- Sets the height of the bearing block at a ball screw's free end, so that the bearing meets the screw without bending it.
- One lies under each of the block's two feet, on a milled aluminium seat. That makes 1,000 a year.
- Measured from the foot's front edge, an M5 screw passes through at 9 mm and a 4 mm dowel at 19 mm, both on one line.
- The foot is 24 mm long and ends 5 mm outside that line.
- The gap is 0.5 mm nominal and varies from one slide to the next.
- The dowel stands in a crosswise slot in the foot, so it locates the block only along the screw. Sideways the ball nut, run up close, centres the block before the M5 is tightened. The shim may hinder neither.
- The M5 clamps with about 7 kN.
- Dry workshop air, some grease.

A thin flat packing in quantity is simplest cut by laser from shim strip. Type 304 stainless needs no coating, and a coating would add to the thickness that matters here.

The outline is 24 × 10 mm, the full length of the foot and centred on the hole line. Less the holes, about 200 mm² carries the 7 kN clamp load, or 35 MPa. The holes are 5.5 mm for the screw and 4.5 mm for the dowel. Both are loose, so the shim never competes with the dowel for position.

The nominal thickness is 0.5 mm. The fitter picks another thickness of the same outline when the screw stands higher or lower. The corners have a 1 mm radius. Tumbling removes burrs that would hold the foot off its seat.

The part in build123d (millimetres):

```python
"""Foot shim."""

from build123d import *

CLEAR = {3: 3.4, 4: 4.5, 5: 5.5, 6: 6.6}
IDLE_T = 24
IDLE_FOOT_Y = 42
IDLE_Y = 32
IDLE_SCREW_X = 9
IDLE_DOWEL_X = 19
FOOT_SHIM_T = 0.5  # picked at assembly to bring the idle bearing to the nut's height
STRIP_R = 1
FOOT_SHIM_HOLES = [(IDLE_SCREW_X, 0, CLEAR[5]), (IDLE_DOWEL_X, 0, CLEAR[4])]

with BuildPart() as shim:
    with BuildSketch():
        RectangleRounded(IDLE_T, IDLE_FOOT_Y - IDLE_Y, STRIP_R, align=(Align.MIN, Align.CENTER))
        for x, y, diameter in FOOT_SHIM_HOLES:
            with Locations((x, y)):
                Circle(diameter / 2, mode=Mode.SUBTRACT)
    extrude(amount=FOOT_SHIM_T)

result = shim.part
```
